The forearm of a 120 kg handling arm carries the wrist and houses its drive shafts.

Requirements, measured from the rear joint face along the roll axis:
- Rear joint at 0: recess 176 mm in diameter and 5 deep, twelve M10 threads on a 214 mm circle. Screw heads inside that recess reach out to 153 mm diameter and 7 mm into the forearm.
- Front joint at 800: the wrist has a 130 mm recess, 6 deep, and twelve M8 threads on a 168 mm circle. Screws are put in from behind the joint.
- A 35 mm tube turns along the axis.
- Bending 3 kN m at the rear, falling to 1 kN m at the front; twice that in a hard stop. Torque 2.4 kN m.
- Low mass, since it loads the joints behind it. Spray and grit outside. 12 a year.

Bending falls by two thirds along the length, so the tube tapers, from 186 mm outside behind to 140 mm near the front, with a wall of about 11 mm between the ends. A tapered tube with two flanges is a natural sand casting with one core, and at 12 a year a pattern is all the tooling it can carry. A356 casts soundly and is light.

Stress stays low. Some 130 mm from the rear face, 2.7 kN m over 195 cm³ gives 14 MPa; at 660 mm, 1.35 kN m over 133 cm³ gives 10 MPa. The torque adds 6 and 9 MPa of shear, which makes 17 and 19 MPa combined. Hard stops double the bending, and the combined stress then reaches 30 MPa.

The rear bore is 158 mm, clear of the screw heads. Both flanges are 22 mm thick and drilled through, standing outside the tube so that the screws go in from its side. Flange faces and the 4 mm spigots are machined together, so the wrist stays in line with the roll axis.

The part in FreeCAD (millimetres):

```python
"""Forearm, along x. The rear joint face, the brief's 0, lies at x = 490."""

import math
import FreeCAD as App
import Part
from FreeCAD import Vector


def circle_of(count, pcd, start=0, at=(0, 0)):
    turns = (math.radians(start + 360 * k / count) for k in range(count))
    return [(at[0] + pcd / 2 * math.cos(a), at[1] + pcd / 2 * math.sin(a)) for a in turns]


CLEAR = {3: 3.4, 4: 4.5, 5: 5.5, 6: 6.6, 8: 9, 10: 11, 12: 13.5, 16: 17.5, 20: 22}  # ISO 273 clearance holes
FOREARM = 1590
PILOT_PLAY = 0.1


class TUBE:
    start = 490
    end = FOREARM - 300
    flange = 22
    spigot = 130
    pilot = 176
    rear = (12, 214, 10)
    front = (12, 168, 8)


EX = Vector(1, 0, 0)


def figure(corners):
    """A polygon; a corner's third number is its radius."""
    points = [Vector(c[1], c[0], 0) for c in corners]
    ends, arcs = [], []
    for i, c in enumerate(corners):
        p = points[i]
        if len(c) > 2 and c[2]:
            back = (points[i - 1] - p).normalize()
            ahead = (points[(i + 1) % len(points)] - p).normalize()
            half = back.getAngle(ahead) / 2
            reach = c[2] / math.tan(half)
            middle = p + (back + ahead).normalize() * (c[2] / math.sin(half) - c[2])
            first, last = p + back * reach, p + ahead * reach
            arcs.append(Part.Arc(first, middle, last).toShape())
            ends.append((first, last))
        else:
            arcs.append(None)
            ends.append((p, p))
    edges = []
    for i, arc in enumerate(arcs):
        if arc:
            edges.append(arc)
        edges.append(Part.LineSegment(ends[i][1], ends[(i + 1) % len(ends)][0]).toShape())
    return Part.Face(Part.Wire(edges))


def holes(d, span, at):
    """Plain holes; at a thread's major diameter they are tapped."""
    return [Part.makeCylinder(d / 2, span[1] - span[0], Vector(span[0], y, z), EX) for y, z in at]


def turned(profile):
    """Revolves a half section (radius, place along the axis)."""
    return figure(profile).revolve(Vector(0, 0, 0), EX, 360)


def bolt_circle(pattern, at=(0, 0)):
    return circle_of(pattern[0], pattern[1], 180 / pattern[0], at)


FOREARM_OUTSIDE = [(120, TUBE.start), (120, TUBE.start + TUBE.flange), (93, TUBE.start + TUBE.flange, 4), (93, TUBE.start + 32), (83, 620, 300), (70, 1150, 300), (73, TUBE.end - 32),
                   (73, TUBE.end - TUBE.flange, 4), (95, TUBE.end - TUBE.flange), (95, TUBE.end)]
FOREARM_INSIDE = [(79, TUBE.start - 4), (79, 540), (72, 620), (59, 1150), (54, TUBE.end - 30), (54, TUBE.end + 4)]

front, rear = ((d - PILOT_PLAY) / 2 for d in (TUBE.spigot, TUBE.pilot))
tube = turned([*FOREARM_OUTSIDE, (front, TUBE.end), (front, TUBE.end + 4), *FOREARM_INSIDE[::-1], (rear, TUBE.start - 4), (rear, TUBE.start)])
tube = tube.cut(holes(CLEAR[10], (TUBE.start, TUBE.start + TUBE.flange), bolt_circle(TUBE.rear)))
tube = tube.cut(holes(CLEAR[8], (TUBE.end - TUBE.flange, TUBE.end), bolt_circle(TUBE.front)))

result = tube
Part.show(result)
```
